The controller's cables and the user's lines enter a robot through this part, on the back of its base. Positions are (x, y) from its centre, in mm; y points down.

- Base: a 240 × 130 window in a flat face 290 wide, from y = −88 to 100. M6 holes at (0, ±77), (±131, 0), (±131, ±77).
- Power socket at (−48, −36): body 110 × 34, M4 screws at ±65, ±16 from its centre.
- Encoder socket at (−62, 36): body 83 × 34, M4 at ±51.5, ±16.
- Signal socket at (18, 44): 20 stem, M3 at ±10, ±10.
- Air fitting at (18, 5): 20 stem.
- Battery unit, 54 × 94, passes through at (80, 0); its cover has M4 at ±24, ±58.
- Earth screw, M4, inside at (−40, 0).
- Plugs may be tugged with 200 N. 1,500 a year.

With so many screws and no access behind once it is mounted, the plate must hold its own threads. I use 4.76 mm S235, which gives M4 more than one diameter of thread. The laser cuts every opening in one setting, so the sockets line up; tapping, deburring and paint follow. For the paint, the threads are plugged and a spot of 12 mm round the earth thread is masked on the inside, since the earth lug and its serrated washer need bare metal.

The plate is 282 × 174 mm with 8 mm corners. It laps the window all round and stays 1 mm inside the top of the flat face.

Socket openings are 112 × 35 and 85 × 35 mm, 1 to 2 mm over the bodies. The two round ports are 20.5 mm. The battery opening is 64 × 102 mm, which passes the unit with 4 to 5 mm to spare at each edge. The earth thread sits in the 37 mm strip between the two large sockets.

The part in CadQuery (millimetres):

```python
"""Connector plate."""

import cadquery as cq

PLATE = 4.76
CLEAR = {3: 3.4, 4: 4.5, 5: 5.5, 6: 6.6, 8: 9, 10: 11, 12: 13.5, 20: 22}


def grid(xs, ys):
    return [(x, y) for x in xs for y in ys]


def both(v):
    return -v, v


def around(at, spots):
    return [(at[0] + x, at[1] + y) for x, y in spots]


def window(at, length, width, radius):
    """A cutter for an opening with rounded corners."""
    return cq.Workplane("XY", origin=(*at, 0)).rect(length, width).extrude(PLATE).edges("|Z").fillet(radius)


SOCKET_SIZES = {"24B": 130, "16B": 103}  # EN 175301-801 bulkhead housings: their screws lie so far apart, and 32 across
PORT_HOLE = 20.5
USER_SPOTS = grid(both(10), both(10))


def socket_spots(size):
    return grid(both(SOCKET_SIZES[size] / 2), both(16))


PANEL_SPOTS = grid((-131, 0, 131), both(77)) + grid(both(131), [0])
POWER_AT, ENCODER_AT, USER_AT, AIR_AT, HATCH_AT, EARTH_AT = (-48, -36), (-62, 36), (18, 44), (18, 5), (80, 0), (-40, 0)
HATCH_SPOTS = grid(both(24), both(58))
PANEL_SOCKET_TAPS = around(POWER_AT, socket_spots("24B")) + around(ENCODER_AT, socket_spots("16B"))
PANEL_USER_TAPS = around(USER_AT, USER_SPOTS)
PANEL_HATCH_TAPS = around(HATCH_AT, HATCH_SPOTS)

plate = cq.Workplane("XY").rect(282, 174).extrude(PLATE).edges("|Z").fillet(8)
for at, length in zip((POWER_AT, ENCODER_AT), SOCKET_SIZES.values()):
    plate = plate.cut(window(at, length - 18, 35, 2))
plate = plate.cut(window(HATCH_AT, 64, 102, 4))

result = (
    plate.faces(">Z")
    .workplane(origin=(0, 0, PLATE))
    .pushPoints([USER_AT, AIR_AT])
    .hole(PORT_HOLE)
    .pushPoints(PANEL_SPOTS)
    .hole(CLEAR[6])
    .pushPoints([*PANEL_SOCKET_TAPS, *PANEL_HATCH_TAPS, EARTH_AT])
    .hole(4)
    .pushPoints(PANEL_USER_TAPS)
    .hole(3)
)
```
